The left thigh housing of an exoskeleton hangs from the hip plate, holds the hip's drive and clamps the sliding bar of the knee; it sees 35 N m from the hip and up to 50 from the knee. From the hip axis at the inner face (y up, z outward) it takes a crossed roller bearing of 55 mm outside at z 7 to 17, inside a cup of 67 mm bore, a pinion block on M4 screws at x ±23.5, y −55 and −67, a 32 mm motor centred at z 28, a driver board 64 mm wide down to y −275, and a bar 60 x 7 mm on the inner face, whose top moves from y −163 to −198 and whose six M4 screws start at x ±21, y −173, −208 and −243. The leg's cable passes through the floor into the bar at x 4, y −248 to −283 as the bar slides. A lug on the housing runs in a slot of the hip plate and stops the hip 3° past its range of 108° forward and 21° back. A cuff needs M5 threads at y −65 and −133, a cover closes the outer side, splashes occur, and 50 are made a year.

Bearing, drive and bar must stay in line, so one piece holds them all: a channel milled from a 6061 block in two set-ups, drilled in a third for the cover's two catches, and anodised.

The board sets the width: 64 mm plus 1.5 each side, plus walls of 2.5, makes 72. The floor's inner face is at z 10.5, 1.5 mm under the motor. That gives the cuff screws full threads and leaves 3.5 mm over the bar's groove.

The groove is 60.15 mm wide. The body ends at y −295, so 97 mm of the bar stays inside at full length. A couple over two thirds of that carries the knee's torque with 50 / 0.065 = 770 N on each flank. Slots of 4.4 mm let the clamp screws travel. Above the bar only the strips inside, which take the clamp screws, can cover them: strips that end 6 mm above the top screws leave 27 mm of each slot open at full length, and splashes get through to the motor and the driver. The strips' designer is therefore asked to let them reach 41 mm above the top screws, which makes them 117 mm long. At full length they then end 4 mm above the slots, and at the shortest at y −132, where the floor of the bay is free beside the motor.

The bearing's seat leaves the ring 0.15 mm proud, to be clamped. Round it a 66 mm spigot runs in the cup with 0.5 mm of gap, which hinders splashes.

The model, in CadQuery:

```python
"""Thigh body left."""

import math
import cadquery as cq

LEFT, RIGHT = 1, -1
SIDES = (LEFT, RIGHT)
LEAD_IN = 0.4
LENGTH_TRAVEL, CUFF_TRAVEL = 35, 10
THIGH_L, SHANK_L, LINK_W, LINK_T = 295, 338, 72, 46
LINK_R = LINK_W / 2
SEAM_Z = 39
TAPER_FROM, TAPER_R = 185, 780
HEAD_Z, LEDGE_Z, LEDGE_Y, LEDGE_RUN = 13.5, 8, -21, 7
SWING_Y, SWING_SLOPE, SWING_RAMP = -48, 24, 11  # room for the plate at full flexion, and a ramp that lifts a finger out of it
LINK_WALL, FLOOR_Z, THIN_FLOOR_Z, POCKET_R = 2.5, 10.5, 2.5, 4.5
ROOM = LINK_R - LINK_WALL
HEAD_FLOOR_END = -39
COVER_SCREWS = [(x, -90) for x in (-26, 26)]
CATCH_X = 22
CATCH_DROP = 9.5
CATCH_HOLE = 4
END_WALL = 5
LIP_Z = SEAM_Z - 2.5
HOOK_SPAN = 36
UNDERCUT_D, UNDERCUT_W, UNDERCUT_DEPTH, UNDERCUT_Z = 16, 2, 1.2, LIP_Z - 0.6
UNDERCUT_R, HOOK_ENDS = ROOM + UNDERCUT_DEPTH - UNDERCUT_D / 2, (90 - HOOK_SPAN / 2, 90 + HOOK_SPAN / 2)
BAR_W, BAR_T, BAR_IN, BAR_PLAY = 60, 7, 132, 0.15
CLAMP_X = 21
CLAMP_ROWS = (52, 87, 122)
BAR_CABLE_HOLE = 47
CABLE_SLOT_W = 12
BEARING_OD = 55
BEARING_W = 10
BEARING_Z = 7
BEARING_TOP = BEARING_Z + BEARING_W
CHAMBER_Z = BEARING_TOP - 0.15  # the outer ring stands proud, so that the retainer nips it
SPIGOT_D, SPIGOT_Z, LIP_D = 66, 5, 51
RETAINER_R = 30.25
RETAINER_ANGLES = [-47, 10, 66, 114, 170, 227]
BOSS_D = 71
WEB_T = 4.7
STOP_R, STOP_SPAN, STOP_DEPTH, STOP_PLAY, STOP_CORNER = 18.4, 30, 3.4, 0.3, 1.6
STOP_FLOOR = WEB_T - STOP_DEPTH
RELIEF_Y = -26.5
RELIEF_D = 12
RELIEF_Z = 15.8
BLOCK_SCREWS = [(x, y) for x in (-23.5, 23.5) for y in (-55, -67)]
BLOCK_DOWELS = [(x, -61) for x in (-23.5, 23.5)]
DRIVER_Y = -245
DRIVER_BOARD_Z = CHAMBER_Z + 1.2
DRIVER_HOLES = [(x, y) for x in (-11, 11) for y in (-26, 26)]
SINK_L = 14
SINK_Y = -233
KNEE_SETBACK = 4
CUFF_SCREW_Z = 34
THIGH_CUFF = dict(at=-104)
METRIC = {3: (0.5, 3.4, 6.72), 4: (0.7, 4.5, 8.96)}


def polar(r, degrees):
    return r * math.cos(math.radians(degrees)), r * math.sin(math.radians(degrees))


def flipped(points):
    return [(x, -y) for x, y in points]


def taper(y):
    """How far a link's outer face has dropped at y."""
    run = max(-y - TAPER_FROM, 0)
    return TAPER_R - math.sqrt(TAPER_R ** 2 - run ** 2)


def level(z):
    """The plane at z that faces up."""
    return cq.Workplane("XY", origin=(0, 0, z))


def panel(x0, y0, x1, y1, radius, z0, z1):
    return (
        level(z0)
        .center((x0 + x1) / 2, (y0 + y1) / 2)
        .rect(abs(x1 - x0), abs(y1 - y0))
        .extrude(z1 - z0)
        .edges("|Z")
        .fillet(radius)
    )


def discs(points, diameter, z0, z1):
    return level(z0).pushPoints(points).circle(diameter / 2).extrude(z1 - z0)


def slot(x, y0, y1, width, z0, z1):
    return level(z0).center(x, (y0 + y1) / 2).slot2D(abs(y1 - y0) + width, width, 90).extrude(z1 - z0)


def arc_slot(radius, start, end, width, z0, z1):
    inner, outer, middle = radius - width / 2, radius + width / 2, (start + end) / 2
    return (
        level(z0)
        .moveTo(*polar(outer, start))
        .threePointArc(polar(outer, middle), polar(outer, end))
        .tangentArcPoint(polar(inner, end), relative=False)
        .threePointArc(polar(inner, middle), polar(inner, start))
        .tangentArcPoint(polar(outer, start), relative=False)
        .close()
        .extrude(z1 - z0)
    )


def side_prism(points):
    """Extrudes corners (y, z) across the link."""
    return cq.Workplane("YZ").polyline(points).close().extrude(LINK_W, both=True)


def drilled(body, z, points, diameter, depth):
    return body.cut(discs(points, diameter, z - depth, z))


def tapped(body, z, points, size, depth):
    """A blind thread and its tap drill, two pitches deeper."""
    pitch = METRIC[size][0]
    body = drilled(body, z, points, size, depth)
    return drilled(body, z, points, size - pitch, depth + 2 * pitch)


def link_plan(length, z0, z1, inset=0, end=0, corner=0):
    half = LINK_R - inset
    plan = (
        level(z0)
        .moveTo(half, 0)
        .threePointArc((0, half), (-half, 0))
        .lineTo(-half, end - length)
        .lineTo(half, end - length)
        .close()
        .extrude(z1 - z0)
    )
    if corner:
        plan = plan.edges("|Z").edges("<Y").fillet(corner)
    return plan


def below_taper(top):
    """All that lies under a link's outer face, or under a face parallel to it."""
    end = -SHANK_L - 10
    middle = (end - TAPER_FROM) / 2
    return (
        cq.Workplane("YZ")
        .moveTo(-TAPER_FROM, top)
        .threePointArc((middle, top - taper(middle)), (end, top - taper(end)))
        .lineTo(end, -10)
        .lineTo(LINK_W, -10)
        .lineTo(LINK_W, top)
        .close()
        .extrude(LINK_W, both=True)
    )


def cuff_screws(cuff):
    """In the upper ends of the cuff's slots: the cuff stands at its lowest."""
    return [(0, cuff["at"] + CUFF_TRAVEL / 2 + way * CUFF_SCREW_Z) for way in SIDES]


DRIVER_SCREWS = [(x, DRIVER_Y + y) for x, y in DRIVER_HOLES]
RETAINER_SCREWS = [polar(RETAINER_R, a) for a in RETAINER_ANGLES]


def stop_lug(z0, z1):
    """Its outer corners are round."""
    start, end = 270 - STOP_SPAN / 2, 270 + STOP_SPAN / 2
    return (
        level(z0)
        .moveTo(*polar(STOP_R, start))
        .threePointArc(polar(STOP_R, 270), polar(STOP_R, end))
        .lineTo(*polar(SPIGOT_D / 2, end))
        .threePointArc(polar(SPIGOT_D / 2, 270), polar(SPIGOT_D / 2, start))
        .close()
        .extrude(z1 - z0)
        .edges("|Z")
        .edges("<Y")
        .fillet(STOP_CORNER)
    )


def link_body(length, cuff, flexes, cable_x):
    """A left link's channel; flexes is the way in x to which the plate above swings, cable_x the line of the cable in the bar below."""
    rail, bar_top = BAR_W / 2 + BAR_PLAY / 2, BAR_IN + 1 - length
    posts = DRIVER_SCREWS
    body = link_plan(length, 0, LINK_T).intersect(below_taper(SEAM_Z))

    # The head is thinned for the boss of the plate above
    body = body.cut(side_prism([(LINK_W, 0), (LINK_W, HEAD_Z), (LEDGE_Y, HEAD_Z), (LEDGE_Y - LEDGE_RUN, LEDGE_Z), (LEDGE_Y - LEDGE_RUN, 0)]))
    body = body.cut(discs([(0, 0)], BOSS_D + 1.5, 0, HEAD_Z))
    swing = (
        side_prism([(-SWING_RAMP, 0), (0, LEDGE_Z), (LINK_W, LEDGE_Z), (LINK_W, 0)])
        .rotate((0, 0, 0), (0, 0, 1), -flexes * SWING_SLOPE)
        .translate((flexes * LINK_R, SWING_Y, 0))
    )
    body = body.cut(swing)
    body = body.union(discs([(0, 0)], SPIGOT_D, SPIGOT_Z, HEAD_Z))
    body = body.cut(panel(-rail, -length - 10, rail, bar_top, 5, 0, BAR_T))

    # Gear chamber and motor bay
    body = body.cut(link_plan(length, CHAMBER_Z, LINK_T, LINK_WALL, END_WALL, POCKET_R))
    bay = (
        panel(-ROOM, END_WALL - length, ROOM, HEAD_FLOOR_END, POCKET_R, FLOOR_Z, CHAMBER_Z)
        .cut(panel(-14.5, posts[1][1] + 4, 14.5, SINK_Y - SINK_L / 2 - 1, 3, FLOOR_Z, CHAMBER_Z))
        .cut(discs(posts[::2], 6, FLOOR_Z, CHAMBER_Z))
    )
    body = body.cut(bay)
    body = body.union(discs(posts, 6, CHAMBER_Z, DRIVER_BOARD_Z))
    for way in SIDES:
        body = body.cut(panel(way * 6, bar_top + 4, way * ROOM, COVER_SCREWS[0][1] - 7, POCKET_R, THIN_FLOOR_Z, FLOOR_Z))
        body = body.cut(slot(way * CLAMP_X, CLAMP_ROWS[0] - LENGTH_TRAVEL + 0.2 - length, CLAMP_ROWS[-1] - 0.2 - length, 4.4, 0, FLOOR_Z))
    body = body.cut(slot(cable_x, BAR_CABLE_HOLE - LENGTH_TRAVEL - length, BAR_CABLE_HOLE - length, CABLE_SLOT_W, 0, FLOOR_Z))

    # Output bearing's seat, 55 H7, and the threads
    seat = (
        cq.Workplane("XZ")
        .polyline([(0, 0), (LIP_D / 2, 0), (LIP_D / 2, BEARING_Z), (BEARING_OD / 2, BEARING_Z), (BEARING_OD / 2, CHAMBER_Z - LEAD_IN),
                   (BEARING_OD / 2 + LEAD_IN, CHAMBER_Z), (0, CHAMBER_Z)])
        .close()
        .revolve(360, (0, 0), (0, 1))
    )
    body = body.cut(seat)
    body = drilled(body, CHAMBER_Z, RETAINER_SCREWS, 3, CHAMBER_Z)
    body = tapped(body, FLOOR_Z, BLOCK_SCREWS, 4, 7.5)
    body = drilled(body, FLOOR_Z, BLOCK_DOWELS, 3.98, 6)
    body = tapped(body, DRIVER_BOARD_Z, posts, 3, 7.2)
    body = drilled(body, FLOOR_Z, cuff_screws(cuff), 5, FLOOR_Z)
    _, hole, head = METRIC[3]
    underside = cq.Workplane(cq.Plane(origin=(0, 0, 0), xDir=(1, 0, 0), normal=(0, 0, -1)))
    body = body.copyWorkplane(underside).pushPoints(flipped(COVER_SCREWS)).cskHole(hole, head, 90, depth=FLOOR_Z)
    catches = (
        cq.Workplane("XZ", origin=(0, -length, SEAM_Z - taper(-length) - CATCH_DROP))
        .pushPoints([(CATCH_X, 0), (-CATCH_X, 0)])
        .circle(CATCH_HOLE / 2)
        .extrude(-END_WALL)
    )
    body = body.cut(catches)

    # Undercut for the cover's hook
    body = body.cut(arc_slot(UNDERCUT_R, *HOOK_ENDS, UNDERCUT_D, UNDERCUT_Z, UNDERCUT_Z + UNDERCUT_W))

    # Room under the pinion's teeth, and the stop lug, which runs in the plate's slot
    body = body.cut(discs([(0, RELIEF_Y)], RELIEF_D, RELIEF_Z, CHAMBER_Z))
    return body.union(stop_lug(STOP_FLOOR + STOP_PLAY, SPIGOT_Z))


result = link_body(THIGH_L, THIGH_CUFF, -1, KNEE_SETBACK)
```
